Two domes on a serving robot's head look like eyes, each with a lit blue lens. Guests see them from in front while the robot approaches, and children grab them.

- Datum: the lid's flat top under the eye's centre. From 18 mm ahead of the centre the lid curves down forward, at a radius of 203.5 mm.
- Screws: 2.9 mm tapping, from below through the lid, 3 mm ahead of the centre and 19 mm to each side.
- A circuit board, 24 x 46 x 1.6 mm, lies on the lid over the same two screws and has no others.
- Its lead comes up 21 mm ahead of the centre.
- Lens: 34 mm long fore and aft, 26 mm wide, centred 10 mm ahead, glued in from inside.
- No screw may show.
- 4,000 a year, two per robot.

Because children grab it, the dome is polycarbonate, 2 mm thick, and held by two screws from below.

The same screws must also hold the board. So two bosses come down inside and end 1.6 mm above the lid, exactly the board's thickness: tightening the dome clamps the board.

The shape is a cone with a round tip of 24 mm radius, 32 mm high, leaning 14 degrees back. That makes its front flank shallow, 44 degrees from upright, and its rear steep. A lens opening cut straight down then still faces forward, and the mould opens upward without a slide. The opening has 0.7 degrees of draft.

The foot reaches about 42 mm forward, beyond where the lid starts to curve, so its edge is cut to the lid's own surface and leaves no gap there. A small flat at the rear of the rim takes the gate, on the side that guests in front don't see.

The model, in build123d:

```python
"""Eye dome."""

import math
from build123d import *

BOSS_D = 6.4
PILOT_D = 2.3
BOARD_T = 1.6
HEAD_TOP = 1381
BROW_X, BROW_SLOPE, BROW_R = -46, 39, 200  # where the top breaks to the front
CAP_T = 3.5
EYE_X = 43
EYE_H = 32
EYE_R = 24
EYE_CONE = 30
EYE_LEAN = 14
LENS_L, LENS_W, LENS_X = 34, 26, -10
EYE_SCREW_Y = 19
EYE_BOARD_X = -3
SIDES = (-1, 1)
FAR = 700


def tan(degrees):
    return math.tan(math.radians(degrees))


def sin(degrees):
    return math.sin(math.radians(degrees))


def cos(degrees):
    return math.cos(math.radians(degrees))


def block(x0, x1, y0, y1, z0, z1):
    return Solid.make_box(abs(x1 - x0), abs(y1 - y0), abs(z1 - z0), Plane((min(x0, x1), min(y0, y1), min(z0, z1))))


def peg(point, way, d, length, draft=0.0):
    """A boss or a core pin; with draft it grows along its way."""
    plane = Plane(origin=point, z_dir=way)
    return Solid.make_cone(d / 2, d / 2 + length * tan(draft), length, plane) if draft else Solid.make_cylinder(d / 2, length, plane)


def pilot(point, way, deep):
    """A cored hole for a 2.9 tapping screw."""
    return peg(point, way, PILOT_D + 0.1, deep, -0.6)


def prism(plane, points, length, rounds=(), taper=0):
    """A polygon drawn out along the plane's normal; rounds: (corner, radius)."""
    with BuildPart() as part:
        with BuildSketch(plane) as outline:
            with BuildLine():
                Polyline(*points, close=True)
            make_face()
            for k, radius in rounds:
                fillet(outline.vertices().sort_by_distance((*points[k], 0))[0], radius)
        extrude(amount=length, dir=plane.z_dir, taper=taper)
    return part.part


def across(points, rounds=()):
    """A side view (x, z) drawn out across the whole robot."""
    return prism(Plane.XZ.offset(-FAR), points, 2 * FAR, rounds)


def pad(plane, w, h, r, length, taper=0):
    """A rounded rectangle drawn out along the plane's normal."""
    with BuildPart() as part:
        with BuildSketch(plane):
            RectangleRounded(w, h, r)
        extrude(amount=length, taper=taper)
    return part.part


def brow_z(x, out=0.0):
    return HEAD_TOP + (x - BROW_X) * tan(BROW_SLOPE) + out / cos(BROW_SLOPE)


def below_top(out=0.0):
    corner = BROW_X - out * tan(BROW_SLOPE / 2)
    return across([(-400, brow_z(-400, out)), (corner, HEAD_TOP + out), (400, HEAD_TOP + out), (400, 900), (-400, 900)], [(1, BROW_R + out)])


CAP_Z = HEAD_TOP + CAP_T


def eye_body(inset=0.0):
    """A leaning cone with a round tip; z = 0 is the lid's flat top, and ahead is -x."""
    r, deep = EYE_R - inset, 30
    tangent = (r * cos(EYE_CONE), r * sin(EYE_CONE))
    with BuildPart() as part:
        with BuildSketch(Plane.XZ):
            with BuildLine():
                RadiusArc((0, r), tangent, r)
                Polyline(tangent, (tangent[0] + (deep + tangent[1]) * tan(EYE_CONE), -deep), (0, -deep), (0, r))
            make_face()
        revolve(axis=Axis.Z)
    return Pos(0, 0, EYE_H - EYE_R) * Rot(0, EYE_LEAN, 0) * part.part


def lens_prism(grow=0.0):
    return pad(Plane((LENS_X, 0, 0)), LENS_L + 2 * grow, LENS_W + 2 * grow, LENS_W / 2 + grow - 0.5, EYE_H + 5, 0.7)


def eye_seat():
    """The lid, seen from an eye."""
    return Pos(-EYE_X, 0, -CAP_Z) * below_top(CAP_T)


with BuildPart() as part:
    add(eye_body())
    add(eye_body(2), mode=Mode.SUBTRACT)
    add(eye_seat(), mode=Mode.SUBTRACT)
    add(block(part.part.bounding_box().max.X - 0.4, FAR, -FAR, FAR, -FAR, FAR), mode=Mode.SUBTRACT)  # a flat for the gate
    for s in SIDES:  # bosses that hold the board down
        add(peg((EYE_BOARD_X, s * EYE_SCREW_Y, BOARD_T), (0, 0, 1), BOSS_D - 0.8, EYE_H, 0.7) & eye_body(1))
        add(pilot((EYE_BOARD_X, s * EYE_SCREW_Y, BOARD_T), (0, 0, 1), EYE_H) & eye_body(1.7), mode=Mode.SUBTRACT)
    add(lens_prism(), mode=Mode.SUBTRACT)

result = part.part
```
